This frame carries a 0.3 mm filter mesh over the whole debris tray of a pool cleaner, and the owner lifts it out to rinse it. It rests on a ledge in a rounded pocket 272.6 x 335.6 mm, bounded by flat walls at x = ±133.3 mm, with the ledge about 1.8 mm wide, and on a central tube rim of 59 to 64 mm diameter; a pump well 55.7 mm across at that level, with a flat on one side 23.9 mm from its axis, comes down through the middle from a flat lid 8 mm above the ledge, which covers only x = ±93 mm and y = -52 to 44 mm, and shell ribs stand 3.1 mm above the ledge round the edge. A clogged mesh is sucked upward with up to 3 kPa, and we need 30,000 a year.

Suction pulls upward, so I let the neighbours above take the load. The ribs are 7.9 mm high and end 0.1 mm under the lid; the rim is 3 mm thick and ends 0.1 mm under the shell's ribs. The lid covers only the middle 187 x 97 mm, though. Beyond it the long ribs carry the load themselves, over up to 117 mm to the shell's ribs. Taken alone, an outer one bears 3 kPa x 64 mm = 0.19 N/mm, which gives 0.19 x 117² / 8 = 325 N mm, or about 10 MPa in its 3.4 x 7.6 mm section over the mesh. Polypropylene yields at about 30 MPa, so the ribs hold, but at a modulus of 1300 MPa they bow up by some 3 mm there, into free space.

It is polypropylene, moulded over the cut mesh, so there is no glue line to peel in chlorine. Three ribs one way and six the other, 3.6 mm wide, leave bays of at most about 63 x 44 mm, which keeps the mesh from bulging.

A skirt reaches 3 mm down inside the ledge and centres the frame. The middle ring has a 56.8 mm bore, about 0.5 mm clear of the well's round side and 4.5 mm clear of its flat, and opens upward in a funnel that leads the well in. The frame is the same after half a turn, so the owner can't put it in the wrong way round.

CAD program (build123d, mm):

```python
"""Filter frame. The frame that is moulded over the mesh; it fits either way round. z = 0 lies on the tray's ledge and central tube, the skirt inside the ledge.
Against the suction, its ribs bear on the pump's lid in the middle, and its rim on the shell's ribs."""

import math
from build123d import *

DRAFT = 1.0
HALF_W, HALF_L, SQUARENESS = 139.5, 171, 4
LIP_OUT, LIP_IN, LIP_Z = 3.4, 5.1, 69  # the tray's ledge: two distances from the shell's outline inward, and its height over the pool's floor
PANEL_X = 133
BOX_Z = 81
LID_T = 4
WELL_D = 56
FILTER_T, FILTER_RIM, MESH_T = 3, 14.5, 0.3
FILTER_RIBS_X, FILTER_RIBS_Y, FILTER_RIB_T = (-57, 0, 57), (-112, -64, -20, 20, 64, 112), 3.6
LID_Z = BOX_Z - LID_T


def tan(degrees):
    return math.tan(math.radians(degrees))


def level(z):
    return Plane.XY.offset(z)


def outline(corners, grow=0.0):
    """A polygon of corners (u, v, radius), listed anticlockwise and grown all round."""
    spots, ends = [Vector(u, v) for u, v, _ in corners], []
    for k, (spot, (_, _, radius)) in enumerate(zip(spots, corners)):
        come, go = (spot - spots[k - 1]).normalized(), (spots[(k + 1) % len(spots)] - spot).normalized()
        turn = math.atan2(come.cross(go).Z, come.dot(go))
        out = (come + go).normalized().cross(Vector(0, 0, 1))
        spot += out * (grow / math.cos(turn / 2))
        radius = radius and max(radius + math.copysign(1, turn) * grow, 0.3)
        back = radius * abs(math.tan(turn / 2))
        ends.append((spot - come * back, spot - out * math.copysign(radius, turn) * (1 / math.cos(turn / 2) - 1), spot + go * back))
    edges = []
    for (start, crown, end), after in zip(ends, ends[1:] + ends[:1]):
        edges += [Edge.make_three_point_arc(start, crown, end)] if (end - start).length > 1e-6 else []
        edges.append(Edge.make_line(end, after[0]))
    return Face(Wire(edges))


def oblong(half_u, half_v, radius, u=0.0, v=0.0):
    return [(u + i * half_u, v + j * half_v, radius) for i, j in ((1, -1), (1, 1), (-1, 1), (-1, -1))]


def ruled(*faces):
    return Solid.make_loft([face.outer_wire() for face in faces], ruled=True)


def drafted(plane, corners, height, draft=DRAFT, grow=0.0):
    """A prism on a plane that narrows by its draft as it leaves the plane."""
    return ruled(plane * outline(corners, grow), plane.offset(height) * outline(corners, grow - abs(height) * tan(draft)))


def post(plane, u, v, d, height, draft=DRAFT):
    """A round boss or core pin of diameter d at the plane."""
    base = Plane(plane.from_local_coords((u, v, 0)), z_dir=plane.z_dir * math.copysign(1, height))
    if not draft:
        return Solid.make_cylinder(d / 2, abs(height), base)
    return Solid.make_cone(d / 2, d / 2 - abs(height) * tan(draft), abs(height), base)


def squircle(z, half, ahead, behind, n):
    """A level outline between an ellipse (n = 2) and a rectangle."""
    steps, points = 20, []
    for k in range(steps + 1):
        c, s = math.sin(math.pi * k / steps), -math.cos(math.pi * k / steps)
        reach = (abs(c) ** n + abs(s) ** n) ** (-1 / n)
        points.append(Vector(half * c * reach, (ahead if s < 0 else behind) * s * reach, z))
    way = Vector(half * math.pi / steps, 0, 0)
    right = Edge.make_spline(points, [way, -way], parameters=list(range(steps + 1)), scale=False)
    left = Edge.make_spline([Vector(-p.X, p.Y, z) for p in reversed(points)], [-way, way], parameters=list(range(steps + 1)), scale=False)
    return Face(Wire([right, left]))


def rim(z, inset):
    """The body's outline in plan, drawn in by inset."""
    return squircle(z, HALF_W - inset, HALF_L - inset, HALF_L - inset, SQUARENESS)


def filter_outline(z, inset, height, draft):
    """A prism that follows the tray's ledge, with its two flats."""
    narrow = abs(height) * tan(draft)
    flat = drafted(level(z), oblong(PANEL_X + LIP_OUT - inset, 200, 0), height, draft)
    return ruled(rim(z, inset), rim(z + height, inset + narrow)) & flat


def make_mesh():
    """Polyester mesh of 180 micron."""
    with BuildPart() as mesh:
        add(filter_outline(0, 8.5, MESH_T, 0))
        add(post(Plane.XY, 0, 0, WELL_D + 12, MESH_T, 0), mode=Mode.SUBTRACT)
    return mesh.part


def filter_ribs():
    return [oblong(FILTER_RIB_T / 2, 180, 0, x) for x in FILTER_RIBS_X] + [oblong(150, FILTER_RIB_T / 2, 0, v=y) for y in FILTER_RIBS_Y]


seat, high = Plane.XY, LID_Z - LIP_Z - 0.1
with BuildPart() as frame:
    add(filter_outline(0, LIP_OUT + 0.2, FILTER_T, 2))
    add(filter_outline(-1, FILTER_RIM, 6, -2), mode=Mode.SUBTRACT)
    inside = filter_outline(-1, 8, 10, 28)
    for rib in filter_ribs():
        add(drafted(seat, rib, high, 1.5) & inside)
    add(filter_outline(0.5, LIP_IN + 1.2, -3.5, 2) - filter_outline(1, LIP_IN + 3, -5, -2))
    add([post(seat, 0, 0, WELL_D + 22, FILTER_T, 2), post(seat, 0, 0, WELL_D + 9, high)])
    funnel = post(level(high), 0, 0, WELL_D + 5, -4, 35)
    add([post(seat, 0, 0, WELL_D + 0.8, 10, -DRAFT), funnel, make_mesh()], mode=Mode.SUBTRACT)

result = frame.part
```
